A satellite terminal on a vehicle sits in an open steel box and looks at the sky through this lid, which therefore has to let radio waves pass and stand years of sun and rain. The box measures 285 x 377 mm outside and has upright walls; in the middle of each short wall, 9 mm below the rim, is an M4 nut whose boss stands out 2 mm, and a 3 mm foam seal, glued under the lid, lies on the rim and should be squeezed by 1 mm. The terminal's top stays 21 mm below the rim, 200 lids are needed a year, and a mechanic takes the lid off with a screwdriver.

Metal would blind the terminal, so the lid is plastic, and ASA keeps its strength in sunlight. At 200 a year an injection mould wouldn't pay. I draw 2 mm sheet over a raised tool, trim it and drill two holes.

The shape is a shallow tray whose skirt reaches 20 mm down inside. Rain runs off past the seal. The skirt flares by 3 degrees so that it comes off the tool, and the inside edges have a radius of 3 mm, where the sheet would otherwise thin.

The nuts' bosses settle the fit. The lid is 1.7 mm larger than the box all round at the top. At the screws, 11 mm below the lid's ceiling, the flare makes that 2.3 mm, so the skirt slips over the 2 mm bosses and the screws pull it in only slightly. The holes are 4.5 mm.

The model, in build123d:

```python
"""Box lid. Plastic, so that the terminal sees the sky through it.

The origin lies in the middle of the ceiling's underside, 2 above the box's rim; BOX_X, BOX_Y and BOX_Z say where the box's walls, floor and rim lie on the vehicle.
"""

import math
from build123d import *

BOX_X = (195, 480)
BOX_Y = (-237, 140)
BOX_Z = (1268, 1378)
LID_T, LID_DEPTH, LID_PLAY, LID_DRAFT, LID_R, LID_Z, LID_SCREW_Z = 2, 20, 1.7, 3, 3, BOX_Z[1] + 2, BOX_Z[1] - 9
CLEAR = {3: 3.2, 4: 4.5, 5: 5.5, 6: 6.6, 8: 9, 10: 11, 12: 13.5}


def holes(spots, d, plane=Plane.XY):
    with BuildSketch() as circles:
        with Locations(*spots):
            Circle(d / 2)
    return plane * circles.sketch


def lid_form(skin, depth=LID_DEPTH):
    """The room under the lid, grown by skin."""
    w, l = (b - a + 2 * (LID_PLAY + skin) for a, b in (BOX_X, BOX_Y))
    flare = 2 * (depth + skin) * math.tan(math.radians(LID_DRAFT))
    with BuildPart() as form:
        with BuildSketch(Plane.XY.offset(-depth)):
            Rectangle(w + flare, l + flare)
        with BuildSketch(Plane.XY.offset(skin)):
            Rectangle(w, l)
        loft(ruled=True)
        fillet([edge for edge in form.edges() if edge.center().Z > 1 - depth], LID_R + skin)
    return form.part


with BuildPart() as lid:
    add(lid_form(LID_T))
    add(lid_form(0), mode=Mode.SUBTRACT)
    extrude(holes([(0, LID_SCREW_Z - LID_Z)], CLEAR[4], Plane.XZ), amount=BOX_Y[1] - BOX_Y[0], both=True, mode=Mode.SUBTRACT)

result = lid.part
```
